Three of these hold a sensor container down inside a buoy, 300 a year in all. Each hooks onto a fixed upright rod, 163 mm from the hull's axis, which has a 12 mm neck between two 18 mm collars, 8.4 mm apart. At 132 mm from the axis, on the same radius, it carries a hollow M18 x 1.5 screw, tightened with 10 N·m, whose spring pushes it upward with 200 N. The screw's 16 mm skirt stands 3 mm deep in a 16.5 mm seat in the container's lid. The fitter works through a 300 mm opening above and can only push the part outward onto its rod. The hull is dry but may be damp.

Hooking on from inside calls for a fork that opens outward, with its screw at the back. A flat shape does this, so it is cut from 8 mm 316 plate, then tapped in a jig and tumbled to take off the sharp edges.

The plate's 8 mm slides into the 8.4 mm groove. The slot is 12.4 mm wide for the 12 mm neck and runs 10 mm past the rod's centre, so both prongs reach past the collar's outer edge. The M18 thread sits 31 mm behind, in a rounded end 28 mm wide, which leaves 5 mm of steel on each side.

The prongs are 7.8 mm wide each. At the rod they bend at 200 N × 31 mm / 166 mm³ = 37 MPa, so the fork stays stiff and the spring alone gives way.

The model, in CadQuery:

```python
"""Can clamp. A fork that is pushed onto its rod; its screw's skirt stands in a seat of the lid, so it can't creep off.

The origin is on the rod's axis, at the fork's underside; x points outward from the hull's axis, and z up."""

import cadquery as cq

WIDE_PLAY = 0.4  # of the laser-cut slot on the rod's neck, over its width
CAN_ROD_R = 163
CAN_ROD_NECK = 12
CLAMP_W, CLAMP_T, CLAMP_PRONG, CLAMP_ROUND = 28, 8, 10, 2
CLAMP_M = 18
CLAMP_SCREW_R = 132

screw, jaw = CLAMP_SCREW_R - CAN_ROD_R, CAN_ROD_NECK + WIDE_PLAY

result = (
    cq.Workplane("XY")
    .moveTo(screw, 0)
    .circle(CLAMP_W / 2)
    .extrude(CLAMP_T)
    .moveTo((screw + CLAMP_PRONG) / 2, 0)
    .rect(CLAMP_PRONG - screw, CLAMP_W)
    .extrude(CLAMP_T)
    .moveTo(screw, 0)
    .circle(CLAMP_M / 2)
    .cutBlind(CLAMP_T)
    .moveTo(CLAMP_PRONG, 0)
    .slot2D(2 * CLAMP_PRONG + jaw, jaw)
    .cutBlind(CLAMP_T)
    .faces(">X")
    .edges("|Z")
    .fillet(CLAMP_ROUND)
)
```
